The measuring table of a wafer aligner stands on three equal posts above the base plate. We need that post.
- It holds the table's underside 265 mm above the base's top face.
- Base and table each have a seat of 8 mm H7, 2 mm deep, with a 4.5 mm through hole behind it for a screw from outside.
- The table comes off for service and must return to the same place, as it carries the edge sensor.
- Load: someone may lift the whole module, 9 kg, by its table. One post may then take all 88 N.
- A nut on the sheet cover leaves a free cylinder of 15.4 mm diameter round the post's axis.
- It stands in clean air and is wiped with dilute isopropanol. Nothing may flake off.
- 900 a year, without special tooling.

Turned from 303 stainless bar, which cuts freely and needs no coating that could flake. Steel threads also stand being undone at each service better than aluminium ones.

Position comes from a spigot at each end, 7.98 mm in diameter and 1.8 mm long. It enters the 8 mm H7 seat with little play and stops 0.2 mm short of the floor, so that the shoulder can carry the load. The screw only clamps.

A turning tool leaves a radius in a corner. At the spigot's root, one of 0.2 mm would catch on a sharp seat edge, only 0.01 mm from the spigot, and hold the shoulder about 0.14 mm off. Each spigot therefore has a groove at its root, 0.5 mm wide and 0.3 mm deep, right against the shoulder. The radius lies in it, clear of the seat. Less the groove and the 0.3 mm edge break, 1.8 - 0.5 - 0.3 = 1 mm of the spigot's length guides.

The body is 15 mm thick, close to the 15.4 mm that is free, because a wide shoulder keeps the post upright. Over the 14.4 mm inside its edge break, an error of 0.01 mm would lean a free post by 0.01 x 265 / 14.4 = 0.18 mm at the top. The shoulders must therefore be turned square to the spigots.

Each end has an M4 thread, 10 mm deep. The 88 N is little for it. Both ends are alike, so the post can't be fitted upside down.

CAD program (CadQuery, mm):

```python
"""Long post."""

import cadquery as cq

PITCH = {2.5: 0.45, 3: 0.5, 4: 0.7, 5: 0.8, 6: 1}
THREAD_DEPTH = {2.5: 6.5, 3: 8, 4: 10}  # of blind holes
SLIP_FIT = 0.02
EDGE_BREAK = 0.3
LONG_POST_D, LONG_POST_H = 15, 265
POST_FOOT_THREAD = 4
LONG_POST_THREAD = 4
LONG_SPIGOT_D = 8
SPIGOT_L = 1.8
ROOT_GROOVE_W, ROOT_GROOVE_DEPTH = 0.5, 0.3  # takes the tool's radius, so that the shoulder seats


def tapped(piece, face, m):
    """A blind thread, with the tap drill running on for two pitches."""
    depth = THREAD_DEPTH[m]
    return (
        piece.faces(face)
        .workplane(origin=(0, 0, 0))
        .cboreHole(m - PITCH[m], m, depth, depth + 2 * PITCH[m])
    )


d = LONG_POST_D
height = LONG_POST_H
spigot = LONG_SPIGOT_D
top_thread = LONG_POST_THREAD

# One sleeve cuts both grooves; the body fills the rest of it
root_grooves = (
    cq.Workplane("XY", origin=(0, 0, -ROOT_GROOVE_W))
    .circle(d / 2)
    .circle((spigot - SLIP_FIT) / 2 - ROOT_GROOVE_DEPTH)
    .extrude(height + 2 * ROOT_GROOVE_W)
)

spigots = (
    cq.Workplane("XY", origin=(0, 0, -SPIGOT_L))
    .circle((spigot - SLIP_FIT) / 2)
    .extrude(height + 2 * SPIGOT_L)
    .faces("<Z or >Z")
    .edges()
    .chamfer(EDGE_BREAK)
    .cut(root_grooves)
)

rod = (
    cq.Workplane("XY")
    .circle(d / 2)
    .extrude(height)
    .faces("<Z or >Z")
    .edges()
    .chamfer(EDGE_BREAK)
    .union(spigots)
)
rod = tapped(rod, "<Z", POST_FOOT_THREAD)
rod = tapped(rod, ">Z", top_thread)

result = rod
```
